A floor-standing robot, 300 a year, needs the fixed member that carries its turning upper part and houses the cables to it. From the floor and the vertical axis, with x forward: four M16 anchors on a 300 mm square; a reducer carrier, 130 across, facing down at height 119, with six M14 at (±41, ±28) and (±43, 0), a 6 mm dowel at y -46, and spent grease leaving at its centre; a turning lip seal of 326 bore near height 178; a 20 mm stop pin at radius 148, -30°, rising from height 182; a cable guide on four M6 at radius 140, from 172° on, height 19, up to 168; a connector box 214 behind the axis, on four M5 at y ±111, heights 32 and 104. It takes 1,029 N m about the axis and 1,200 N m overturning from the drives, 1,450 and 1,620 N m when a brake grips at speed, 7 kN on the pin and coolant splash, and lifts the whole 170 kg robot.

Seat, cable room, seal track and foot have to stay true to one another, so I make them one sand casting in ductile iron. Its weight loads no axis.

A central column carries the reducer. It is hollow and open below, so the six M14 screws go in from underneath through a roof 22 mm thick. Round it runs a ring-shaped trough for the cables, closed by a drum. The drum's wall thins from 13 mm at the foot to 9 below the seal track, so the iron freezes from the rim toward the risers on the foot. A duct 248 wide leads back to the box.

The stop pin stands on a pillar rising from the foot, because 7 kN at the top of a thin wall would bend it. The foot is 350 square and rests on four corner pads, with 7 mm of relief between them, so a high spot in the middle of the plinth can't make it rock. Four M10 threads take lifting eyes, and four 9 mm holes drain the trough.

The model, in CadQuery:

```python
"""Base."""

import math

import cadquery as cq

DRAFT = 1.1
STOCK = 3                           # on cast faces that are machined
PRESS = 0.02                        # tightness of dowels and bearing rings
LEAD = 0.5                          # lead-in chamfer
FACE_MILL_R = 25
PITCH = {3: 0.5, 4: 0.7, 5: 0.8, 6: 1.0, 8: 1.25, 10: 1.5, 12: 1.75, 14: 2.0}
TAP_DRILL = {3: 2.5, 4: 3.3, 5: 4.2, 6: 5.0, 8: 6.8, 10: 8.5, 12: 10.2}
CLEAR = {3: 3.4, 4: 4.5, 5: 5.5, 6: 6.6, 8: 9, 10: 11, 14: 15.5}
MARK_D, MARK_DEPTH = 2.5, 2
DOWEL_D, DOWEL_L = 6, 16


class RV_40:
    """A cycloidal reducer: the seat of its case on z = 0, the output toward +z."""
    carrier = 130
    output = 55                                 # height of the carrier's face
    row = ((41, -28), (43, 0), (41, 28))        # x and y of the three screws in each row
    row_screw = 14
    washer = (15, 24, 2.5)                      # hardened, ISO 7092: bore, outside, thickness
    hub = 22                                    # what those screws clamp
    dowel_r = 46
    motor_gap = 56                              # from the seat back to the motor's face


CARRIER_PILOT = 6
STOP_PIN = 20
STOP_PIN_IN = 36
FOOT, FOOT_H, FOOT_R, PAD, PAD_H = 350, 31, 22, 75, 7
ANCHOR_SQUARE, ANCHOR_D, ANCHOR_SEAT, FOOT_SPOT = 300, 18, 34, 2        # M16 anchors on spot faces
EYES_AT, EYE_SCREW, EYE_TAP, EYE_SEAT = (230, 318), 10, 19, 26
DRUM_R, DRUM_H, IRON_WALL = 168, 182, 9
DRUM_WALL = 13                      # at the foot; it thins toward the rim, so that it freezes from there down to the risers
DUCT_W, DUCT_H, DUCT_END = 248, 125, -214
DUCT_WINDOW, DUCT_SILL, DUCT_LINTEL = 200, 22, 112
TROUGH_FLOOR = 19
COLUMN_R, COLUMN_BORE_R = 82, 69
J1_MOTOR_H = 230
J1_SEAT_H = J1_MOTOR_H - RV_40.motor_gap
J1_OUT_H = J1_SEAT_H - RV_40.output
HOSE_H = 66
OUTLET_AT = (-165, 90)
FITTING = 12
HOSE_WAY = 12                       # through the column's wall
OUTLET_FACE, OUTLET_SEAT, OUTLET_WALL = 120.5, 26, 11       # the fitting's spot face, and the wall with its boss behind it
RIM_SEAL = (326, 338, 7)
RIM_STEP = 9
DRAIN_D = 9
DRAIN_CIRCLE = 290
TUBE_ANGLE = 150
STOP_CIRCLE = 296
STOP_PILLAR = ((-13, -20, 10), (15, -30), (15, 30), (-13, 20, 10))      # carries that stop from the foot up, behind the loop's guide band
LOOP_R = 115
LOOP_CLIP = (140, 172)              # radius and angle of its fixed end
BOX_SCREW_Y, BOX_SCREW_Z = 111, (32, 104)
SKIRT_LOW = 170
X, Y, Z = cq.Vector(1, 0, 0), cq.Vector(0, 1, 0), cq.Vector(0, 0, 1)
FLIP = cq.Location((0, 0, 0), (1, 0, 0), 180)


def at(x, y, z=0):
    return cq.Location((x, y, z))


def turned(angle):
    return cq.Location((0, 0, 0), (0, 0, 1), angle)


def frame(origin, z):
    """A place whose z points the given way."""
    return cq.Location(cq.Plane(origin, Y if abs(z.x) > 0.5 else X, z))


def polar(r, angle):
    return r * math.cos(math.radians(angle)), r * math.sin(math.radians(angle))


def ring(place, circle, count, start=0.0):
    return [place * at(*polar(circle / 2, start + k * 360 / count)) for k in range(count)]


def grid(place, w, h):
    return [place * at(i * w / 2, j * h / 2) for i in (-1, 1) for j in (-1, 1)]


def rows(place, unit):
    """The two rows of three screws in a cycloidal reducer's carrier."""
    return [place * at(way * x, y) for way in (1, -1) for x, y in unit.row]


def outline(corners):
    """A polygon; a third number rounds that corner."""
    wire = cq.Wire.makePolygon([cq.Vector(c[0], c[1], 0) for c in corners], close=True)
    sketch = cq.Sketch().face(wire)
    for x, y, r in (c for c in corners if len(c) > 2):
        sketch = sketch.reset().vertices(cq.selectors.NearestToPointSelector((x, y, 0))).fillet(r)
    return sketch.reset()


def slab(x0, x1, y0, y1, r):
    return (
        cq.Sketch()
        .push([((x0 + x1) / 2, (y0 + y1) / 2)])
        .rect(x1 - x0, y1 - y0)
        .reset()
        .vertices()
        .fillet(r)
        .reset()
    )


def spun(profile):
    """A revolve of (radius, z) corners about z; a third number rounds that corner."""
    return cq.Workplane("XZ").placeSketch(outline(profile)).revolve(360, (0, 0), (0, 1))


def drilled_depth(kind, d, depth):
    """A tap needs three pitches of hole under it, a reamer two millimetres."""
    return depth + {"tap": 3 * PITCH.get(d, 0), "ream": 2}.get(kind, 0)


def point_length(r, point):
    return r / math.tan(math.radians(point / 2))


def reamer_drill(d):
    """The stock drill that goes before a reamer."""
    return round(d - 0.2, 1) if d < 13 else round(d) - 0.5


def radial(r, angle, z):
    """A place on a round face about z, looking outward."""
    return turned(angle) * frame((r, 0, z), X)


def round_cuts(kind, places, d, depth, stock=0, lead=0, point=140):
    """Round cuts at places whose z points out of the metal.

    kind: drill, tap, ream, sink (a flat-bottomed seat), bore (a milled fit)
    stock: metal above the mouth that the tool passes first
    lead: chamfer at the mouth
    point: the drill's angle
    """
    r = d / 2
    mouth = [(r + lead, stock), (r + lead, 0), (r, -lead)] if lead else [(r, stock)]
    if kind in ("sink", "bore"):
        tip = [(r, -depth), (0, -depth)]
    else:
        core = {"tap": TAP_DRILL.get(d, 0) / 2, "ream": reamer_drill(d) / 2}.get(kind, r)
        deep = drilled_depth(kind, d, depth)
        tip = [(r, -depth), (core, -depth), (core, -deep), (0, -deep - point_length(core, point))]
    tool = spun(list(dict.fromkeys([(0, stock), *mouth, *tip]))).val()
    return [tool.moved(place) for place in places]


def flat_cuts(places, w, h, stock=STOCK):
    """Faces that a face mill clears, w by h about their places."""
    plan = slab(-w / 2, w / 2, -h / 2, h / 2, FACE_MILL_R)
    tool = cq.Workplane("XY").placeSketch(plan).extrude(stock + 1).val()
    return [tool.moved(place) for place in places]


def machine(body, tools):
    """Takes faces, bores and holes off the body."""
    for tool in tools:
        body = body.cut(tool)
    return body


def carrier_seat(place, unit):
    """Pilot recess, screw holes and dowel hole for a reducer's carrier, whose face lies on the place."""
    return [
        *round_cuts("bore", [place * at(0, 0, CARRIER_PILOT)], unit.carrier, CARRIER_PILOT, lead=LEAD),
        *round_cuts("drill", rows(place, unit), CLEAR[unit.row_screw], unit.hub + STOCK),
        *round_cuts("ream", [place * at(0, -unit.dowel_r)], DOWEL_D - PRESS, DOWEL_L / 2 + 1),
    ]


J1_CARRIER = at(0, 0, J1_OUT_H)
STOP_POST = turned(TUBE_ANGLE - 180) * at(STOP_CIRCLE / 2, 0, DRUM_H)
GUIDE_FEET = ring(at(0, 0, PAD_H), 2 * LOOP_CLIP[0], 4, LOOP_CLIP[1])       # the first one's screw is the clip's
BASE_EARTH = frame((DUCT_END, -BOX_SCREW_Y, sum(BOX_SCREW_Z) / 2), -X)
DUCT_FACE = frame((DUCT_END, 0, DUCT_H / 2), -X)
BOX_HOLES = [(y, z) for y in (-BOX_SCREW_Y, BOX_SCREW_Y) for z in BOX_SCREW_Z]
BOX_SCREWS = [frame((DUCT_END, y, z), -X) for y, z in BOX_HOLES]
COLUMN_ROOF = J1_CARRIER * at(0, 0, -RV_40.hub) * FLIP
GREASE_OUTLET = frame((OUTLET_AT[0], OUTLET_FACE, OUTLET_AT[1]), Y)
HOSE_PORT = radial(COLUMN_R, 180, HOSE_H)
ANCHORS, EYES = (grid(at(0, 0, FOOT_H - FOOT_SPOT), *size) for size in ((ANCHOR_SQUARE, ANCHOR_SQUARE), EYES_AT))
# Drain holes
DRAINS = round_cuts("drill", ring(frame((0, 0, PAD_H), -Z), DRAIN_CIRCLE, 4, -30), DRAIN_D, TROUGH_FLOOR - PAD_H + 1)
BASE_HOLES = [
    # Clip and guide screws
    *round_cuts("tap", [foot * FLIP for foot in GUIDE_FEET], 6, TROUGH_FLOOR - PAD_H + 2),
    # Hose way
    *round_cuts("drill", [HOSE_PORT], HOSE_WAY, COLUMN_R - COLUMN_BORE_R + 6),
    # Zero marks
    *round_cuts("drill", [radial(DRUM_R - 2.5, 90, SKIRT_LOW - 6)], MARK_D, MARK_DEPTH, stock=1, point=118),
]
BASE_CUTS = [
    # Foot pads
    *flat_cuts(grid(frame((0, 0, 0), -Z), FOOT - PAD, FOOT - PAD), PAD + 30, PAD + 30),
    # Anchor holes
    *round_cuts("drill", grid(frame((0, 0, 0), -Z), ANCHOR_SQUARE, ANCHOR_SQUARE), ANCHOR_D, FOOT_H + 1),
    # Floor dowel holes
    *round_cuts("ream", [frame((ANCHOR_SQUARE / 2, y, 0), -Z) for y in (-116, 116)], 8, 14),
    # Screw and fitting seats
    *round_cuts("sink", [*rows(COLUMN_ROOF, RV_40), COLUMN_ROOF], RV_40.washer[1] + 2, 0, stock=STOCK),
    # Hose fitting
    *round_cuts("tap", [COLUMN_ROOF], FITTING, RV_40.hub + 4),
    # Column top
    *flat_cuts([J1_CARRIER * at(0, 0, CARRIER_PILOT)], 2 * COLUMN_R, 2 * COLUMN_R),
    *carrier_seat(J1_CARRIER, RV_40),
    # Anchor seats
    *round_cuts("sink", ANCHORS, ANCHOR_SEAT, 0, stock=STOCK),
    # Eye bolt seats
    *round_cuts("sink", EYES, EYE_SEAT, 0, stock=STOCK),
    # Eye bolts
    *round_cuts("tap", EYES, EYE_SCREW, EYE_TAP),
    # Stop pins
    *round_cuts("ream", [STOP_POST], STOP_PIN - PRESS, STOP_PIN_IN + 1, stock=1),
    # Duct face
    *flat_cuts([DUCT_FACE], DUCT_W + 30, DUCT_H + 20, STOCK + 2),
    # Box screws
    *round_cuts("tap", BOX_SCREWS, 5, 12),
    # Earth screw
    *round_cuts("tap", [BASE_EARTH], 6, 11),
    # Grease outlet seat
    *round_cuts("sink", [GREASE_OUTLET], OUTLET_SEAT, 0, stock=STOCK),
    # Grease outlet
    *round_cuts("tap", [GREASE_OUTLET], FITTING, OUTLET_WALL + 4),
]


def base_skin():
    half, top_r = FOOT / 2, DRUM_R - (DRUM_H - FOOT_H) * math.tan(math.radians(DRAFT))
    x0, x1 = DUCT_END - STOCK - 2, -DUCT_W / 4
    duct = (
        cq.Workplane("XY", origin=((x0 + x1) / 2, 0, PAD_H))
        .rect(x1 - x0, DUCT_W)
        .extrude(DUCT_H - PAD_H, taper=DRAFT)
        .faces(">Z")
        .edges("|X")
        .fillet(6)
    )
    plan = slab(-half, half, -half, half, FOOT_R)
    pads = (
        cq.Workplane("XY")
        .placeSketch(plan)
        .extrude(PAD_H + STOCK, taper=DRAFT)
        .mirror("XY")
        .translate((0, 0, PAD_H))
    )
    relief = [(PAD - half - 12, -STOCK - 1), (half - PAD + 12, -STOCK - 1), (half - PAD - 4, PAD_H), (PAD - half + 4, PAD_H)]
    for plane in ("YZ", "XZ"):
        pads = pads.cut(cq.Workplane(plane).polyline(relief).close().extrude(FOOT, both=True))
    foot = (
        cq.Workplane("XY")
        .placeSketch(plan)
        .extrude(FOOT_H - PAD_H, taper=DRAFT)
        .translate((0, 0, PAD_H))
        .faces(">Z")
        .edges()
        .fillet(2)
    )
    drum = spun([(0, FOOT_H - 2), (DRUM_R + 4, FOOT_H - 2), (DRUM_R + 4, FOOT_H), (DRUM_R, FOOT_H, 3.5), (top_r, DRUM_H), (0, DRUM_H)])
    return foot.union(pads).union(drum).union(duct)


def base_trough():
    """The ring-shaped room for the cable loop, and the way to it through the duct."""
    lean = (DRUM_H - FOOT_H) * math.tan(math.radians(DRAFT))
    rim, top = DRUM_R - DRUM_WALL, J1_OUT_H + CARRIER_PILOT + STOCK
    room = (
        cq.Workplane("XY", origin=(0, 0, TROUGH_FLOOR))
        .placeSketch(slab(DUCT_END + 16, -DUCT_W / 4, IRON_WALL - DUCT_W / 2 + 2, DUCT_W / 2 - IRON_WALL - 2, 8))
        .extrude(DUCT_H - IRON_WALL - TROUGH_FLOOR)
    )
    drum = cq.Workplane("XY").circle(DRUM_R).extrude(DRUM_H)
    boss = (
        cq.Workplane("XZ", origin=(OUTLET_AT[0], OUTLET_FACE, OUTLET_AT[1]))
        .circle(OUTLET_SEAT / 2)
        .extrude(OUTLET_WALL)
    )
    window = (
        cq.Workplane("YZ", origin=(DUCT_END - STOCK - 3, 0, 0))
        .placeSketch(slab(-DUCT_WINDOW / 2, DUCT_WINDOW / 2, DUCT_SILL, DUCT_LINTEL, 10))
        .extrude(STOCK + 3 + 20)
    )
    passage = (
        cq.Workplane("YZ", origin=(DUCT_END + 18, 0, 0))
        .placeSketch(slab(-70, 70, DUCT_SILL, DUCT_LINTEL, 20))
        .extrude(-LOOP_R - 12 - (DUCT_END + 18))
    )
    loop_room = spun([(0, top), (COLUMN_R - 5, top), (COLUMN_R, TROUGH_FLOOR, 8), (rim, TROUGH_FLOOR, 6), (DRUM_R - lean - IRON_WALL, DRUM_H + 1), (0, DRUM_H + 1)])
    pillar = cq.Workplane("XY").placeSketch(outline(STOP_PILLAR)).extrude(PAD_H - DRUM_H)
    return (
        room.cut(drum)
        .cut(boss)
        .union(window)
        .union(passage)
        .union(loop_room)
        .cut(pillar.val().moved(STOP_POST))
    )


def base_hollow():
    """The column is open from below, for the carrier's screws."""
    roof = J1_OUT_H - RV_40.hub - 2
    return spun([(0, PAD_H - 1), (COLUMN_BORE_R, PAD_H - 1), (COLUMN_BORE_R - 4, roof, 5), (0, roof)])


seat, step = RIM_SEAL[0] / 2, DRUM_H - RIM_STEP
rim_step = spun([(seat, step), (DRUM_R, step), (DRUM_R, DRUM_H + 1), (seat - 2, DRUM_H + 1), (seat, DRUM_H - 1)])
casting = base_skin().cut(base_trough()).cut(base_hollow())

result = machine(casting.cut(rim_step), [*DRAINS, *BASE_HOLES, *BASE_CUTS])
```
